Swinging blade for a rotary mower on rough banks, where it meets stones. Two hang from a bar that turns clockwise, seen from above, at 3,050 rpm.
- Pivot: a 16 mm shoulder, 185 mm from the cutter's axis
- Height at the pivot: 5 mm between the bolt's head and the bar
- The blade must stay inside a 600 mm circle however it swings
- Its edge must run below every bolt head; the lowest is 7.7 mm under the blade's underside at the pivot
- It should cut with its leading edge and chop clippings with the other
- 2,000 a year, plus spares; crews regrind them

Stones and regrinding call for a plate that is hard all through, so I use 4 mm wear steel of 450 HB, laser-cut and cranked. The brief's 5 mm at the pivot would leave it 1 mm of play under the bar, so I ask the bolt's designer for a shoulder 4.5 mm high, which halves the play.

The crank drops the blade by 16 mm. It bends at 35°, so that it ends short of the ground edge, with an inside radius of 12 mm, three times the thickness, because this steel cracks in tight bends.

A 10 mm crank would be 2.3 mm below the lowest head, but only while the blade lies flat. At speed the pull on its lower part tips it up until the play is gone, over the 33 mm from the inner edge of the bolt's head to the start of the crank. With 1 mm of play that would lift the tip by 125 / 33 = 3.8 mm, and the plate's flex would add about 1 mm. The bar bends up too. It is 67 mm wide on average and free over 142 mm, and such a blade's 4,600 N would pull about 8 mm below its middle. At 6 mm thick, its end would turn up by 4,600 × 8 × 142 / (210,000 × 1,200) = 0.021, which would lift the tip by (142 / 2 + 112) × 0.021 = 3.8 mm. The tip would then run 1.4 mm down, 6.3 mm above the lowest head.

A deeper crank alone isn't enough, as it also bends the bar more. So I also ask the bar's designer for a bar 8 mm thick, with the extra 2 mm on top and the hub to suit. With the 16 mm crank, tilt then takes 2 mm, the plate's flex about 1.7 mm and the bar's bend 183 × 4,700 × 14 × 142 / (210,000 × 2,860) = 2.8 mm, so the tip runs 9.5 mm down. The shorter shoulder lifts the blade by 0.5 mm, which puts the lowest head 8.2 mm down and leaves the tip 1.3 mm below it. The blade needs both the shorter shoulder and the thicker bar: without either, its tip would run no lower than that head.

The circle leaves 300 − 185 = 115 mm from pivot to corner. With a width of 50 mm the blade reaches 112 mm. Straight out it sweeps 597 mm.

At 0.199 kg it pulls 0.199 × 0.23 × 319² = 4,700 N. On the crank's 16 mm offset that bends the plate to 75,200 / 133 = 565 MPa at most, far below yield.

The leading edge is ground at 25° over the outer 60 mm, with a 0.5 mm land. Three notches, about 6.5 mm deep, serrate the trailing edge.

The part in OpenSCAD (millimetres):

```openscad
// Cutter blade. Turns clockwise seen from above. Bevelled on the leading edge, toward -y, and serrated on the other to mulch

$fn = 96;
eps = 0.01;

PLATE = 4;
PIN_PLAY = 0.3;
CUT_D = 600;
SWING_R = 185;
SWING_D = 16;
KNIFE_DROP = 16;  // the blades are cranked down, so that their edges run below every bolt even as the pull at speed tips them up

KNIFE_HALF = 25;
KNIFE_EDGE = 60;
KNIFE_ANGLE = 25;
KNIFE_LAND = 0.5;
CRANK_FROM = 22;
CRANK_ANGLE = 35;  // steep enough to end short of the ground edge
CRANK_RADIUS = 3 * PLATE;
KNIFE_L = sqrt(pow(CUT_D / 2 - SWING_R, 2) - pow(KNIFE_HALF, 2));  // its corners stay within the cut as it swings

teeth = [for (k = [1:6]) [KNIFE_L - 8 * k, KNIFE_HALF - 7 * (k % 2), 1.5]];
bevel = (PLATE - KNIFE_LAND) / tan(KNIFE_ANGLE);
crank_to = CRANK_FROM + KNIFE_DROP / tan(CRANK_ANGLE);

function polar(radius, angle, centre = [0, 0]) =
    [centre[0] + radius * cos(angle), centre[1] + radius * sin(angle)];

function heading(start, end) = atan2(end[1] - start[1], end[0] - start[0]);

function turn_between(before, after) = (after - before + 540) % 360 - 180;

// The points of an arc that rounds corner c, between its neighbours a and b.
function corner_arc(a, c, b) =
    let (
        before = heading(a, c),
        turn = turn_between(before, heading(c, b)),
        side = sign(turn),
        centre = polar(c[2] / cos(turn / 2), before + turn / 2 + 90 * side, c),
        steps = ceil($fn * abs(turn) / 360)
    )
    [for (i = [0:steps]) polar(c[2], before - 90 * side + turn * i / steps, centre)];

// A polygon; a corner given as [x, y, radius] is rounded.
module rounded_outline(corners) {
    n = len(corners);
    polygon([
        for (i = [0:n - 1])
            let (c = corners[i])
            each len(c) == 3
                ? corner_arc(corners[(i + n - 1) % n], c, corners[(i + 1) % n])
                : [c]
    ]);
}

// The section of a folded sheet. The metal lies left of the points.
module folded(points, thickness, inside) {
    last = len(points) - 1;
    ways = [for (i = [0:last - 1]) heading(points[i], points[i + 1])];
    turns = [for (i = [1:last - 1]) turn_between(ways[i - 1], ways[i])];
    near = [
        for (i = [1:last - 1])
            [points[i][0], points[i][1], inside + (turns[i - 1] > 0 ? thickness : 0)]
    ];
    far = [
        for (i = [last - 1:-1:1])
            let (
                turn = turns[i - 1],
                p = polar(thickness / cos(turn / 2), ways[i - 1] + turn / 2 + 90, points[i])
            )
            [p[0], p[1], inside + (turn < 0 ? thickness : 0)]
    ];
    rounded_outline(concat(
        [points[0]], near, [points[last]],
        [polar(thickness, ways[last - 1] + 90, points[last])],
        far,
        [polar(thickness, ways[0] + 90, points[0])]
    ));
}

module side_view() {
    folded([
        [-2 * KNIFE_HALF, 0],
        [CRANK_FROM, 0],
        [crank_to, -KNIFE_DROP],
        [2 * KNIFE_L, -KNIFE_DROP]
    ], PLATE, CRANK_RADIUS);
}

module top_view() {
    rounded_outline(concat(
        [[-KNIFE_HALF, -KNIFE_HALF, 20], [KNIFE_L, -KNIFE_HALF], [KNIFE_L, KNIFE_HALF]],
        teeth,
        [[-KNIFE_HALF, KNIFE_HALF, 20]]
    ));
}

module edge_cutter() {
    translate([KNIFE_L - KNIFE_EDGE, 0, -KNIFE_DROP])
        rotate([90, 0, 90])
            linear_extrude(height = KNIFE_EDGE + eps)
                polygon([
                    [-KNIFE_HALF - eps, KNIFE_LAND - eps * tan(KNIFE_ANGLE)],
                    [bevel - KNIFE_HALF + eps / tan(KNIFE_ANGLE), PLATE + eps],
                    [-KNIFE_HALF - eps, PLATE + eps]
                ]);
}

module blade() {
    difference() {
        intersection() {
            rotate([90, 0, 0])
                linear_extrude(height = 4 * KNIFE_HALF, center = true)
                    side_view();
            linear_extrude(height = 4 * KNIFE_DROP, center = true)
                top_view();
        }
        translate([0, 0, -1])
            cylinder(d = SWING_D + PIN_PLAY, h = PLATE + 2);
        edge_cutter();
    }
}

blade();
```
